An amber warning beacon has to stand upright on the sloping top edge of a floor robot's hollow console, and this part carries it. The edge is a flat strip of 4 mm thick HDPE, 33 mm wide between roundings of 11 mm radius, and it is tilted 30° from horizontal; a 14 mm hole in its middle, the datum, lets out the beacon's 4 mm cable. The beacon weighs 70 g, is 48 mm across and has a hollow M12 stem 24 mm long. Spray and detergent reach the joint. Yearly need: 800.

HDPE hardly takes glue, but it welds to itself, so the foot is HDPE too and is hot-plate welded to the console. That also seals the seam round the cable hole. The M12 thread above it is not watertight, so a 2 mm rubber sealing washer with a 12 mm hole has to go under the beacon; it leaves 22 mm of the stem in the thread.

At 800 a year a 40 mm rod is enough: sawn, mitred at 30°, drilled and tapped. The mitre turns the sloping edge into an upright axis. It makes a face 46 mm long on a 33 mm flat, so the weld holds on the flat and the two ends stand over the roundings.

A 10.2 mm hole runs right through for the cable, and is the tapping drill for M12. The thread is 28 mm deep for the 24 mm stem. The foot is 32 mm high on its axis, because on its high side the mitre rises 3.5 mm at the thread's edge and the full thread has to end above that.

The part in build123d (millimetres):

```python
"""Beacon foot."""

import math
from build123d import *

CUT = Mode.SUBTRACT
UP = (0, 0, 1)
TAP_DRILL = {4: 3.3, 5: 4.2, 6: 5, 8: 6.8, 10: 8.5, 12: 10.2}  # ISO 2306
REAR_SLOPE = 60
BEACON_FOOT_D = 40
BEACON_FOOT = 32
BEACON_THREAD = 28


def sin(degrees):
    return math.sin(math.radians(degrees))


def cos(degrees):
    return math.cos(math.radians(degrees))


def along_z(sketch, zs, mode=Mode.ADD):
    extrude(Plane.XY.offset(zs[0]) * sketch, zs[1] - zs[0], dir=UP, mode=mode)


def circles(d, centres=((0, 0),)):
    with BuildSketch() as sketch:
        with Locations(*centres):
            Circle(d / 2)
    return sketch.sketch


def disc(d, zs, centres=((0, 0),), mode=Mode.ADD):
    along_z(circles(d, centres), zs, mode)


def bore(d, zs, centres=((0, 0),)):
    disc(d, zs, centres, CUT)


with BuildPart() as part:
    disc(BEACON_FOOT_D, (-BEACON_FOOT_D, BEACON_FOOT))
    split(bisect_by=Plane((0, 0, 0), z_dir=(cos(REAR_SLOPE), 0, sin(REAR_SLOPE))))
    bore(TAP_DRILL[12], (-BEACON_FOOT_D, BEACON_FOOT))
    bore(12, (BEACON_FOOT - BEACON_THREAD, BEACON_FOOT))

result = part.part
```
